Two identical jaws, turned half round to each other, grip a phone's long edges. Datum: the pinion's axis and the clamp's seam; y points outward, z toward the phone. Positions are for mid setting; travel is 8 mm inward and 13 outward.

- Grip: phones up to 13 mm thick, centred at z = 12.6, edge near y = 39, in a soft lining about 3 mm thick.
- Pinion: 12 teeth, module 0.8, 20 degrees; rack datum line at x = 5.04.
- Guide: channel z = 0 to 3.4, x = -10.2 to 13.7 at the clamp's edge (y = 33), with a groove x = 11.4 to 13.7 down to z = 4.7.
- Spring: 3.8 mm, at x = 17.3, z = 2.3, round a 2 mm rod. It pushes inward at y = -16.5 with up to 9.7 N, in a tunnel 5 mm wide.
- The other jaw's leg passes at negative x.
- It must not jam.
- 120,000 a year.

Spring and phone pull on different lines, 17.3 mm apart in x, so the jaw wants to twist: 9.7 x 17.3 = 168 N mm. A long leg answers that. It reaches to y = -19, and a keel along it runs in the groove. Fully open, 33 + 19 - 13 = 39 mm is still guided, so each end presses sideways with 168/39 = 4.3 N. The lines are also 12.6 - 2.3 = 10.3 mm apart in z, which tips the jaw with 9.7 x 10.3 = 100 N mm and adds 100/39 = 2.6 N at each end. At a friction coefficient of 0.2 the greased slide takes 2 x (4.3 + 2.6) x 0.2 = 2.8 N, well below the spring's 9.7 N.

One PC-ABS moulding combines the claw, leg, rack and spring seat. The leg is 3 mm thick, with 0.2 mm of play. Eleven rack teeth cover the 21 mm of travel and keep the pinion in mesh at both ends.

The claw is a half-round hook, 20 mm wide and 12.4 mm in radius. It is 2.5 mm thick at the tip and 2.9 at the root, where the bending is greatest. Two slides in the mould form its hollow.

The spring's lug is 2.5 mm thick. Its slot for the rod is open to the back, so the mould needs no side pin there.

The part in CadQuery (millimetres):

```python
"""Jaw. Its origin lies under the claw's axis, in the seam's plane, at y = 32.6 from the brief's datum."""

import math
import cadquery as cq

RIB_DRAFT = 0.6
SHUT_OFF = 3  # draft where steel closes on steel
SCREW = 2
BODY_FLOOR = 4.7
SLIDE_PLAY, ARM_T = 0.2, 3  # the slides are greased
JAW_W, HOOK_R, HOOK_T, HOOK_Y = 20, 12.4, 2.5, 32.6
JAW_TRAVEL = (-8, 13)  # the jaws close on a phone 62 wide, and open for one 95 wide and 13 thick
HOOK_CENTRE = SLIDE_PLAY + HOOK_R
HOOK_EDGE = 1.3
NOSE_R = 2.6
HOOK_ROOT = 2.9  # a claw thickens toward its arm
GEAR_M = 0.8
GEAR_Z = 12
GEAR_SHIFT = 0.3
BACKLASH = 0.12
RACK_TEETH, ARM_X, LEG_X, LEG_END, LEG_SHOULDER, LUG_T = range(-6, 5), -3.8, 13.5, -19, 14.5, 2.5
KEEL = (11.6, 13.3)  # runs along the leg in a groove of the body
SPRING_X = 17.3
SPRING_Z = 2.3
TUNNEL_W = 5


def tan(degrees):
    return math.tan(math.radians(degrees))


def drafted_block(x0, x1, y0, y1, root, tip):
    """A rib or pad: the rectangle lies at the root, and the sides lean in toward the tip."""
    return (
        cq.Workplane("XY", origin=((x0 + x1) / 2, (y0 + y1) / 2, root))
        .rect(x1 - x0, y1 - y0)
        .extrude(tip - root, taper=SHUT_OFF)
    )


def hook(width):
    """A jaw's half-round claw, about an axis along X; it opens toward -Y."""
    inner, tip, shift = HOOK_R - HOOK_T, HOOK_CENTRE + HOOK_R, (HOOK_ROOT - HOOK_T) / 2
    half = width / 2
    end = half + 1
    claw = (
        cq.Workplane("XY", origin=(0, 0, HOOK_CENTRE))
        .polyline([(-half, 0), (-half, -HOOK_R), (half, -HOOK_R), (half, 0)])
        .close()
        .revolve(360, (0, 0, 0), (1, 0, 0))
        .edges("%CIRCLE")
        .fillet(HOOK_EDGE)
    )
    waist = inner - shift
    mouth = waist + end * tan(RIB_DRAFT)
    bore = (
        cq.Workplane("XY", origin=(0, 0, HOOK_CENTRE + shift))
        .polyline([(-end, 0), (-end, -mouth), (0, -waist), (end, -mouth), (end, 0)])
        .close()
        .revolve(360, (0, 0, 0), (1, 0, 0))
    )
    back = cq.Workplane("XY").box(2 * end, HOOK_R + 1, tip + 1, centered=(True, False, False))
    claw = claw.cut(bore).intersect(back)

    # rounds the tip's corners
    low = HOOK_CENTRE + inner / 2
    high = tip + 1 - low
    rounded = (
        cq.Workplane("XY", origin=(0, 10, low))
        .box(2 * half + 0.2, 20, high, centered=(True, True, False))
        .edges("|Z")
        .fillet(NOSE_R)
    )
    nose = (
        cq.Workplane("XY", origin=(0, 1, low))
        .box(2 * end, 4, high, centered=(True, True, False))
        .cut(rounded)
    )
    bevel = (
        cq.Workplane("YZ", origin=(-end, 0, 0))
        .polyline([(-0.1, tip - 1.2), (1.6, tip + 0.1), (-0.1, tip + 0.1)])
        .close()
        .extrude(2 * end)
    )
    return claw.cut(nose).cut(bevel)


def spring_lug():  # the spring's seat on a jaw's leg
    return drafted_block(
        LEG_X - 0.3, SPRING_X + TUNNEL_W / 2 - SLIDE_PLAY,
        LEG_END - HOOK_Y, LEG_END + LUG_T - HOOK_Y,
        SLIDE_PLAY, BODY_FLOOR - SLIDE_PLAY,
    )


def rod_slot():
    return (
        cq.Workplane("XZ", origin=(SPRING_X, LEG_END + LUG_T + 1 - HOOK_Y, SPRING_Z - 2))
        .slot2D(SCREW + 4.4, SCREW + 0.4, 90)
        .extrude(LUG_T + 2)
    )


pitch, datum, flank = math.pi * GEAR_M, GEAR_M * (GEAR_Z / 2 + GEAR_SHIFT), tan(20)
tip, root, half = datum - GEAR_M, datum + 1.25 * GEAR_M, pitch / 4 - BACKLASH / 2
heel, neck = RACK_TEETH[0] * pitch, JAW_W / 2 + 2 * SLIDE_PLAY
head = 0.3 - heel - 2 * JAW_TRAVEL[0]  # the other jaw's rack closes up to here, and its leg passes beside the claw
rack = [
    (x, (k + 0.5) * pitch + way * (half + (x - datum) * flank))
    for k in reversed(RACK_TEETH)
    for x, way in ((root, 1), (tip, 1), (tip, -1), (root, -1))
]
plan = [
    (-JAW_W / 2, HOOK_Y), (-JAW_W / 2, head), (ARM_X, head), (ARM_X, LEG_SHOULDER), (root, LEG_SHOULDER),
    *rack,
    (root, heel), (neck, heel), (neck, LEG_END), (LEG_X, LEG_END), (LEG_X, HOOK_Y),
]
arm = cq.Workplane("XY", origin=(0, -HOOK_Y, SLIDE_PLAY)).polyline(plan).close().extrude(ARM_T)
keel = drafted_block(*KEEL, LEG_END - HOOK_Y, 0, SLIDE_PLAY + ARM_T, BODY_FLOOR - SLIDE_PLAY)

result = hook(JAW_W).union(arm).union(keel).union(spring_lug()).cut(rod_slot())
```
